- Job: cross member at the back of a children's leg trainer. It carries the wheels and the column, and houses the electronics.
- Datum: its axis and mid-length; y to the child's right, angles upward from the horizontal toward the child.
- End plates, 99.5 mm diameter, go inside with outer faces at y ±197. Each has three radial M4 threads at y ±192, at 200, 270 and 340 degrees.
- Welded on at the middle: a column socket above and a spine below. The column brings 290 N m.
- Mains inlet at y −108, −15 degrees: base 52 x 26, cut-out 27.5 x 20, M3 screws ±20 along y. Its lead's clip: M3 at y −165, same angle.
- Cable socket at y 0, 29 degrees: flange 39 x 22, M3 screws ±15.5, plugs needing a 19 mm hole.
- Heat block inside at 180 degrees: M4 screws at y −157 and −133, 32 W.
- A 12 mm grommet hole on top at y 0.
- 600 a year.

The end plates set the bore at 100 mm. The column's 290 N m enters the wall locally at mid-length, so I take a 5 mm wall: 110 x 5 tube in S355, which welds well. I estimate 160 MPa beside the socket, to be tested. The thick wall also spreads the resistor's 32 W.

Sawn to 396 mm, the tube stands 1 mm past each end plate. The rest is milling and drilling.

Inlet and socket need flat seats on a round tube. A flat 1.6 mm deep is 26.3 mm wide, just enough for the inlet's 26 mm base, and leaves 3.4 mm of wall for the M3 threads. The flats are 53 and 40 mm long, 1 mm more than what sits on them. End plates and heat block are held from outside through 4.5 mm holes, so their threads are in those pieces. White powder coat follows welding.

The part in build123d (millimetres):

```python
"""Rear tube."""

import math
from build123d import *

CLEARANCE = {3: 3.4, 4: 4.5, 5: 5.5, 6: 6.6, 8: 9}
REAR_D, REAR_LENGTH = 110, 396
REAR_WALL = 5  # it takes the column's 290 N m at 160 MPa, and spreads the braking heat
END_PLATE_T = 10
END_PLATE_Y = 197
END_SCREW_ANGLES = (200, 270, 340)
INLET_Y = -108
INLET_ANGLE = -15
INLET_SCREWS = 20
INLET_SPACER = (52, 26, 18)
INLET_CUTOUT = (27.5, 20, 3)
SOCKET_ANGLE, SOCKET_SCREWS, SOCKET_FLANGE = 29, 15.5, (39, 22, 3)
SOCKET_HOLE = 19
SEAT_DEPTH = 1.6
WAY_D = 12
TUBE_CLIP_Y = -165
RESISTOR_Y = -145
SADDLE_SCREWS = (-12, 12)
sin, cos, tan = (lambda a, f=f: f(math.radians(a)) for f in (math.sin, math.cos, math.tan))
BOTTOM = (Align.CENTER, Align.CENTER, Align.MIN)


def at(origin, z=(0, 0, 1), x=None):
    """A place with its z, and if need be its x, along the given ways."""
    return Plane(origin, x_dir=x, z_dir=z).location


def polar(radius, angle):
    return radius * cos(angle), radius * sin(angle)


def on_rear_tube(y, angle, depth=0):
    """The place on the rear tube's skin, or that far under it; its x runs along the tube."""
    x, z = polar(REAR_D / 2 - depth, angle)
    return at((x, y, z), (x, 0, z), (0, 1, 0))


END_SCREW_PLACES = [on_rear_tube(s * (END_PLATE_Y - END_PLATE_T / 2), a) for s in (-1, 1) for a in END_SCREW_ANGLES]
SADDLE_SCREW_PLACES = [on_rear_tube(RESISTOR_Y + y, 180) for y in SADDLE_SCREWS]
CLIP_SCREW_PLACE = on_rear_tube(TUBE_CLIP_Y, INLET_ANGLE)
INLET_SEAT, SOCKET_SEAT = on_rear_tube(INLET_Y, INLET_ANGLE, SEAT_DEPTH), on_rear_tube(0, SOCKET_ANGLE, SEAT_DEPTH)
REAR_SEATS = [(INLET_SEAT, INLET_SPACER[0] + 1, INLET_SCREWS), (SOCKET_SEAT, SOCKET_FLANGE[0] + 1, SOCKET_SCREWS)]  # place, length, screws


def inlet_cutout(plane=Plane.XY):
    with BuildSketch(plane) as cutout:
        RectangleRounded(*INLET_CUTOUT)
    return cutout.sketch


with BuildPart() as tube:
    with BuildSketch(Plane.XZ):
        Circle(REAR_D / 2)
        Circle(REAR_D / 2 - REAR_WALL, mode=Mode.SUBTRACT)
    extrude(amount=REAR_LENGTH / 2, both=True)
    with Locations(on_rear_tube(0, 90)):
        Hole(WAY_D / 2, 2 * REAR_WALL)
    with Locations(*END_SCREW_PLACES, *SADDLE_SCREW_PLACES):
        Hole(CLEARANCE[4] / 2, 2 * REAR_WALL)
    with Locations(CLIP_SCREW_PLACE):
        Hole(3 / 2, 2 * REAR_WALL)  # M3
    for place, length, screws in REAR_SEATS:
        with Locations(place):
            Box(length, REAR_D / 2, REAR_WALL, align=BOTTOM, mode=Mode.SUBTRACT)
            with Locations((-screws, 0), (screws, 0)):
                Hole(3 / 2, 2 * REAR_WALL)  # M3
    extrude(inlet_cutout(Plane(INLET_SEAT)), -2 * REAR_WALL, mode=Mode.SUBTRACT)
    with Locations(SOCKET_SEAT):
        Hole(SOCKET_HOLE / 2, 2 * REAR_WALL)

result = tube.part
```
